Current enters a 63 A fuse switch through this part, which takes it from the terminal to a rocking contact behind the fuse. Datum: the M6 screw's tip, which bears on the part's front face with 2.5 kN. The wire is squeezed against its back, 2 mm behind, by a sliding steel cage that surrounds it: 9.6 mm wide inside, reaching 5 mm above and below the datum and 11.8 mm behind it; a guard at its top runs on to 17.6 mm.

The rocking contact is a flat plate. With a fuse in, it stands upright and presses with 28 N on a level line 13.7 mm behind and 11 mm below. Without one, its spring, 19.5 mm below, tips its lower end 6° forward, and this part must stop it there.

A drawer wall, from 19.5 mm down, comes no further back than 6.4 mm behind the datum; the drawer's lower rear end passes under the part, from 22.7 mm down. The case leaves 5.2 mm above the datum. Allow 3.5 A/mm² at most. We need 100,000 a year.

63 A at 3.5 A/mm² needs 18 mm² of copper. A strip 9 mm wide passes the cage with 0.3 mm each side, and at 2 mm thick it has the section. It is ETP copper, stamped and bent in a progressive die, then tumbled and silvered 5 µm for low joint resistance.

The strip makes a step. The front leg stands in the cage over its full height. The middle leg runs back 1.8 mm below the cage, so the cage can slide over it. The rear leg goes down to the fuse.

The rear bend is also the pivot: its outside, 4 mm in radius, gives the contact a smooth line to rock on. The inside radius of 2 mm equals the thickness, which copper takes without cracking.

The rear leg slopes 6° forward, so the contact lies flat on it when there is no fuse. It ends 20.4 mm below the datum, 0.9 mm past the spring's axis, so the spring can't tip the contact over its end. The drawer's wall stays 4.3 mm in front of that end, and the drawer's lower rear end passes 2.3 mm below it.

The model, in CadQuery:

```python
"""Line strap. From the terminal to the rocking contact.

y = 0 is the front face, and y runs to the rear; only STRAP_Y, FUSE_FOOT and ROCK_Y count from the rail's face, 26.2 mm behind it. Heights count from the case's lower end, 82.5 mm below the screw's axis.
"""

from math import cos, radians, sin, tan
import cadquery as cq

HEIGHT = 90
STRAP_T = 2
STRAP_BEND = 2
TONGUE_W = 9
STRAP_Y = -26.2
TONGUE_END = 2.5
FUSE_Z = 54
FUSE_FOOT = -13
PAD_H = 0.5
ROCK_ARM = 17.5
ROCK_FREE = 6
ROCK_Y, ROCK_Z = FUSE_FOOT + PAD_H, FUSE_Z + ROCK_ARM
JOG_Z = ROCK_Z + 3.2
LEG_END = 62.2
STRAP_MID, LEG_MID = STRAP_T / 2, ROCK_Y - STRAP_Y - STRAP_T / 2
CORNER_R = 0.6

HALF_T = STRAP_T / 2
LEAN = radians(ROCK_FREE)
JOG_Y, END_Y = [LEG_MID + (z - ROCK_Z) * tan(LEAN) for z in (JOG_Z, LEG_END)]
MITRE = HALF_T * (tan(LEAN) + 1 / cos(LEAN))
END_DY, END_DZ = HALF_T * cos(LEAN), HALF_T * sin(LEAN)

# sharp corners of the two bends, (y, z)
OUTER = [(STRAP_MID - HALF_T, JOG_Z - HALF_T), (JOG_Y + MITRE, JOG_Z + HALF_T)]
INNER = [(STRAP_MID + HALF_T, JOG_Z + HALF_T), (JOG_Y - MITRE, JOG_Z - HALF_T)]


def bend_edges(corners):
    """Selects the edges across the strip at two corners of its section."""
    first, second = [cq.selectors.NearestToPointSelector((0, y, z)) for y, z in corners]
    return first + second


def round_corners(piece, thickness):
    """Rounds the corners of a stamped outline."""
    return (
        piece.edges("%LINE")
        .filter(lambda e: abs(e.Length() - thickness) < 1e-4)
        .fillet(CORNER_R)
    )


strap = (
    cq.Workplane("YZ")
    .polyline([
        (STRAP_MID - HALF_T, HEIGHT - TONGUE_END),
        OUTER[0],
        INNER[1],
        (END_Y - END_DY, LEG_END + END_DZ),
        (END_Y + END_DY, LEG_END - END_DZ),
        OUTER[1],
        INNER[0],
        (STRAP_MID + HALF_T, HEIGHT - TONGUE_END),
    ])
    .close()
    .extrude(TONGUE_W / 2, both=True)
)
strap = strap.edges(bend_edges(OUTER)).fillet(STRAP_BEND + STRAP_T)
strap = strap.edges(bend_edges(INNER)).fillet(STRAP_BEND)

result = round_corners(strap, STRAP_T)
```
